- Swinging arm that carries one drive wheel of a mobile robot and presses it on the floor.
- Datum: the axle, at the gearbox's mounting face. Distances run rearward, up and outward.
- Gearbox, on the inside: 50 mm spigot, four M5 threads on a 70 mm circle. A bearing housing with the same spigot and holes sits opposite.
- Wheel: 150 mm across and 45 wide, starting 14.5 outward.
- Pivot: 12 mm pin, 200 rearward and 27 down, between supports at 2 inward and 34 outward.
- Spring: 28 mm across, standing 100 forward and 16 outward, its foot 8 above the axle. A 12 mm upright rod runs through it and through the arm.
- A rubber stop's top lies 26 below the axle, under the spring. A second one, 20 mm across, sits round the rod inside the spring, with its lower end 24 above the axle.
- Swing: 3 degrees each way.
- Loads: spring 198 N, tyre 340 N up, 200 N sideways.
- 40 a year.

The wheel leaves only 14.5 mm beside the gearbox face, yet pivot and spring both want width. So I mill the arm from 32 mm 6061 plate and face its middle down to a 12 mm web, 2.5 mm clear of the wheel. At 40 a year no casting pattern pays.

A single 50 mm bore through the web centres gearbox and bearing housing on each other. It is cut in the same set-up as the 16 mm pivot bore, which takes a flanged bush from each side, so axle and pivot stay parallel.

The forward end is 20 mm deep, which leaves 16 mm down to the rubber stop: 3 degrees at 300 mm from the pivot. The spring sits in a 2 mm recess. The rod passes a 20 x 13 slot, long enough for the arm's tilt.

A 200 N side force bends the web where it ends, 80 mm from the axle: 16,000 / 1,406 mm³ = 11 MPa. It acts at the floor, 75 mm below the axle, and the tyre's 340 N stands 31 mm outside the web's middle, so the two also twist the web: (15,000 + 10,540) / 2,447 mm³ = 10 MPa of shear. Together that makes 21 MPa, and 6061-T6 yields at about 240. The arm is anodised.

The part in build123d (millimetres):

```python
"""Rocker left. x runs rearward, y up and z outward from the gearbox's face, so UP here means outward, RIGHT up and LEFT down."""

from functools import cache
from math import sqrt
from build123d import *

WHEEL_D = 150
AXLE_Z = WHEEL_D / 2
ROCKER_T, ROCKER_WEB, ROCKER_BOSS, ROCKER_HUB, ROCKER_TIP, WHEEL_ROOM = 32, 12, 26, 72, 20, 80
PIVOT_X = 200
PIVOT_Z = 48
BUSH_D = 16
SPRING_X = -100
SPRING_OD = 28
SPRING_SUNK = 2
SPRING_POCKET = SPRING_OD + 0.5
ROD_SLOT = (20, 13)
SPIGOT = 50
SERVO_PCD = 70
SERVO_HOLES = [(a * SERVO_PCD / sqrt(8), b * SERVO_PCD / sqrt(8)) for a in (-1, 1) for b in (-1, 1)]
CLEAR = {3: 3.4, 4: 4.5, 5: 5.5, 6: 6.6, 8: 9}
LEAD_IN = 0.4
UP = (0, 0, 1)
REAR = (1, 0, 0)
LEFT = (0, -1, 0)
RIGHT = (0, 1, 0)
ON_BASE = (Align.CENTER, Align.CENTER, Align.MIN)
CUT = Mode.SUBTRACT


def aim(point, way, x_dir=None):
    """A place whose z points along way."""
    return Location(Plane(point, x_dir or ((0, 1, 0) if abs(way[0]) > 0.9 else (1, 0, 0)), way))


def at_z(points, z):
    return [(x, y, z) for x, y in points]


def block(xs, ys, zs, mode=Mode.ADD):
    with Locations((sum(xs) / 2, sum(ys) / 2, sum(zs) / 2)):
        Box(*(abs(b - a) for a, b in (xs, ys, zs)), mode=mode)


def boss(points, way, d, height, mode=Mode.ADD):
    with Locations(*[aim(p, way) for p in points]):
        Cylinder(d / 2, height, align=ON_BASE, mode=mode)


def drill(points, way, d, depth):
    boss(points, way, d, depth, CUT)


def profile(points, plane=Plane.XY):
    """A closed sketch through corners (u, v) or (u, v, radius)."""
    with BuildSketch() as s:
        with BuildLine():
            Polyline(*[p[:2] for p in points], close=True)
        make_face()
        for u, v, r in (p for p in points if len(p) == 3):
            fillet(s.vertices().sort_by_distance((u, v, 0))[0], r)
    face = s.sketch.face()
    return plane * (face if face.normal_at().Z > 0 else -face)


@cache
def make_rocker_left():
    """Its pivot lies low and far from the axle, so that driving and braking change the tyre's load by only 0.24 of their force."""
    tip, boss_r, hub_r, drop = ROCKER_TIP / 2, ROCKER_BOSS / 2, ROCKER_HUB / 2, PIVOT_Z - AXLE_Z
    top = [(SPRING_X - 18, tip, 4), (SPRING_X + 20, tip, 12), (-30, hub_r, 20), (30, hub_r, 20), (PIVOT_X + boss_r + 2, drop + boss_r - 2, 10)]
    bottom = [(PIVOT_X + boss_r + 2, drop - boss_r, 10), (-30, 2 - hub_r, 20), (SPRING_X + 20, -tip, 12), (SPRING_X - 18, -tip, 4)]
    pad = Plane((SPRING_X, tip, ROCKER_T / 2), REAR, RIGHT)
    with BuildPart() as p:
        extrude(profile(top + bottom), amount=ROCKER_T)
        block((-WHEEL_ROOM, WHEEL_ROOM), (-ROCKER_HUB, ROCKER_HUB), (ROCKER_WEB, ROCKER_T), CUT)
        drill([(0, 0, 0)], UP, SPIGOT, ROCKER_WEB)
        drill([(PIVOT_X, drop, 0)], UP, BUSH_D, ROCKER_T)
        chamfer([e for e in p.edges().filter_by(GeomType.CIRCLE) if min(abs(e.radius - d / 2) for d in (SPIGOT, BUSH_D)) < 0.01], LEAD_IN)
        drill(at_z(SERVO_HOLES, 0), UP, CLEAR[5], ROCKER_WEB)
        drill([pad.origin], LEFT, SPRING_POCKET, SPRING_SUNK)
        with BuildSketch(pad):  # the rod stays free past both stops
            SlotOverall(*ROD_SLOT)
        extrude(amount=-ROCKER_TIP, mode=CUT)
    return p.part


result = make_rocker_left()
```
